A rocking arm shares a robot's weight between a castor and a driven wheel. Distances run from the wheel axle toward the castor, heights from the floor.

It rocks about a 20 mm pin at 200, height 70, in two flanged bushes (23 outside, 16.5 long). Bush flanges and washers leave 40.2 mm for the arm along the pin. The castor's pad lies on the arm at height 98, with four M8 threads, 44 × 24 apart, centred over the pin, and two 6 mm dowels, 44 apart, that stand 10 out. The castor's axis is at 310.

At 0 the arm presses down on a rubber buffer, 40 across with an M8 thread, whose top is at 164. The gear case under the buffer reaches 59 from the axle, which is at height 75.

The pin carries up to 4 kN, which puts up to 1.6 kN on the buffer. The arm swings from −3 to +4.2 degrees, its buffer end rising with plus. Cables run above 203. We need 400 a year, for left and right sides.

The arm has to climb from a pin at 70 to a buffer at 164, over a gear case. That gives a cranked shape: a straight part 50 high round the pin, a sloping neck, and a flat tail 18 thick over the buffer.

I mill it from 6061 plate. Both faces are machined to 40, since the pin leaves only 0.2 of play. Outline and pivot bore are cut in one setting.

Stress stays low. At the tail's root, 1.6 kN × 38 mm on 40 × 18 gives 28 MPa. Across the pad's screw and dowel holes, 178 from the buffer, it is about 35. The four bends of the outline have 16 mm radii.

The tail's top is at 182 and rises about 16 at full swing, which keeps it under the cables. The buffer's screw is countersunk there. The pad's screws pass up through the full 50 mm, so they are reached from below. All holes lie symmetrically about mid-thickness, so one arm fits both sides.

The part in CadQuery (millimetres):

```python
"""Balance arm."""

import math
import cadquery as cq

AXLE_Z = 75
CASTOR_H = 98
BRACKET_T = 40
BRACKET_R = 59
PIVOT_REACH = 200
PIVOT_Z = 70
PIVOT_D = 20
PIVOT_BORE = 23
ARM_REACH = 238
ARM_H = 50
ARM_SCREWS = (44, 24)
PAD_DOWEL_HOLE = (6.1, 12)
BUFFER_H = 30
TAIL_T, TAIL_END, TAIL_UNDER, TAIL_OVER = 18, -22, (140, 38), (150, 50)  # the balance arm's lower and upper edge rise between these reaches
CLEAR = {3: 3.4, 4: 4.5, 5: 5.5, 6: 6.6, 8: 9, 10: 11}
CLOSE_M8 = 8.4
SIDES = (1, -1)


def facing_up(x, y):
    """A workplane in the middle of the arm's thickness, whose normal points along +y."""
    return cq.Workplane(cq.Plane(origin=(x, y, BRACKET_T / 2), xDir=(1, 0, 0), normal=(0, 1, 0)))


ARM_TOP, PIVOT_WALL = CASTOR_H - AXLE_Z, (PIVOT_BORE - PIVOT_D) / 2
ARM_DOWELS = [(PIVOT_REACH + s * ARM_SCREWS[0] / 2, ARM_TOP, BRACKET_T / 2) for s in SIDES]


def arm_holes(arm):
    """The pivot's bore, and the holes for the castor's pad."""
    arm = (
        arm.copyWorkplane(cq.Workplane("XY", origin=(0, 0, BRACKET_T)))
        .pushPoints([(PIVOT_REACH, PIVOT_Z - AXLE_Z)])
        .hole(PIVOT_BORE)
        .edges("%CIRCLE")
        .edges(cq.selectors.RadiusNthSelector(1))  # between the outline's small and large fillets
        .chamfer(PIVOT_WALL)
    )
    arm = arm.copyWorkplane(facing_up(PIVOT_REACH, ARM_TOP)).rarray(*ARM_SCREWS, 2, 2).hole(CLOSE_M8)

    # the dowel holes end in the drill's point
    d, depth = PAD_DOWEL_HOLE
    drill = (
        cq.Workplane("XY")
        .polyline([(0, 0), (d / 2, 0), (d / 2, -depth), (0, -depth - d / 2 / math.tan(math.radians(59)))])
        .close()
        .revolve(360, (0, 0, 0), (0, 1, 0))
    )
    for place in ARM_DOWELS:
        arm = arm.cut(drill.translate(place))
    return arm


TAIL_Y = BRACKET_R + BUFFER_H  # the tail's underside, above the axle


def make_balance_arm():
    """Carries a castor, and reaches over the gear case to press it down. The same for both sides.
    Drawn lying: the origin is on the wheel's axle, 75 above the floor; x runs toward the castor, y up, and z through the thickness."""
    low = ARM_TOP - ARM_H
    arm = (
        cq.Workplane("XY")
        .polyline([(ARM_REACH, low), (ARM_REACH, ARM_TOP), (TAIL_OVER[0], ARM_TOP), (TAIL_OVER[1], TAIL_Y + TAIL_T), (TAIL_END, TAIL_Y + TAIL_T), (TAIL_END, TAIL_Y),
                   (TAIL_UNDER[1], TAIL_Y), (TAIL_UNDER[0], low)])
        .close()
        .extrude(BRACKET_T)
    )
    arm = arm.edges("|Z").edges("not(<X or >X)").fillet(16)
    arm = arm.edges("|Z").edges("<X or >X").fillet(2)
    arm = arm_holes(arm)
    # for an ISO 10642 head
    return (
        arm.copyWorkplane(facing_up(0, TAIL_Y + TAIL_T))
        .pushPoints([(0, 0)])
        .cskHole(CLEAR[8], 2 * 1.12 * 8, 90)
    )


result = make_balance_arm()
```
